A robotic mower's electronics box is closed by a lid with 14 screws, and this seal must keep hose water out (IPX5) for years outdoors, also after the lid has been opened for repair. It lies in a groove 3.9 mm wide, whose middle runs 2.05 mm outside a closed outline with corners (x, y, radius) at (-268, ±34, 20), (-232, ±95, 25), (44, ±95, 30), (88, ±70, 30) and (131, ±58, 20), measured in mm from the drive axle's middle; the lid's tongue, 2.2 mm wide, stops 2.31 mm above the groove's floor. We need 30,000 a year.

The lid's stop fixes the gap at 2.31 mm, so the section decides the squeeze. A round 3 mm cord is pressed by 0.69 mm, or 23 %, which seals without asking much of the screws. Its 7.1 mm² also leaves room in the 3.9 × 2.31 = 9.0 mm² that remains; rubber needs that room, because it changes shape but not volume.

Silicone keeps its spring through heat and frost and can be used again after a repair. Cord cut from a reel would leave a glued joint, the likeliest place to leak. At this volume a mould pays, so the ring is moulded endless and already in the groove's shape, and drops in without stretching at the corners. The mould parts at the cord's middle plane. Any flash then lies at the sides, away from the floor and the tongue that do the sealing.

The part in FreeCAD (millimetres):

```python
"""Lid seal. A 3 mm cord, moulded endless and drawn free, that the lid's tongue squeezes by 23 in 100"""

import math
import FreeCAD as App
import Part
from FreeCAD import Vector

TUB = ((-268, 34, 20), (-232, 95, 25), (44, 95, 30), (88, 70, 30), (131, 58, 20))  # x, y, radius at the rim
GROOVE_WIDTH = 4
CORD = 3


def both(half):
    """A list of (x, y, ...) followed by its mirror image in y, so that it runs all round."""
    return [*half, *((p[0], -p[1], *p[2:]) for p in reversed(half) if p[1])]


def outline(corners, inset=0):
    """The closed wire through corners (x, y, radius), moved inward by inset."""
    points = [Vector(x, y, 0) for x, y, r in corners]
    way = math.copysign(1, sum(a.cross(b).z for a, b in zip(points, points[1:] + points[:1])))
    turns = []
    for k, (p, corner) in enumerate(zip(points, corners)):
        a = (p - points[k - 1]).normalize()
        b = (points[(k + 1) % len(points)] - p).normalize()
        p = p + Vector(-a.y - b.y, a.x + b.x, 0) * (way * inset / (1 + a.dot(b)))
        r = max(corner[2] - inset * math.copysign(1, way * a.cross(b).z), 0.3)
        half = math.acos(a.dot(b)) / 2
        turns.append((
            p - a * (r * math.tan(half)),
            p + (b - a).normalize() * (r / math.cos(half) - r),
            p + b * (r * math.tan(half)),
        ))
    edges = []
    for turn, following in zip(turns, turns[1:] + turns[:1]):
        edges.append(Part.Arc(*turn).toShape())
        edges.append(Part.LineSegment(turn[2], following[0]).toShape())
    return Part.Wire(edges)


path = outline(both(TUB), -GROOVE_WIDTH / 2 - 0.05)
cord = CORD

first = path.OrderedEdges[0]
start = first.valueAt(first.FirstParameter)
direction = first.tangentAt(first.FirstParameter)
section = Part.Wire([Part.makeCircle(cord / 2, start, direction)])
seal = path.makePipeShell([section], True, False)

result = seal
Part.show(result)
```
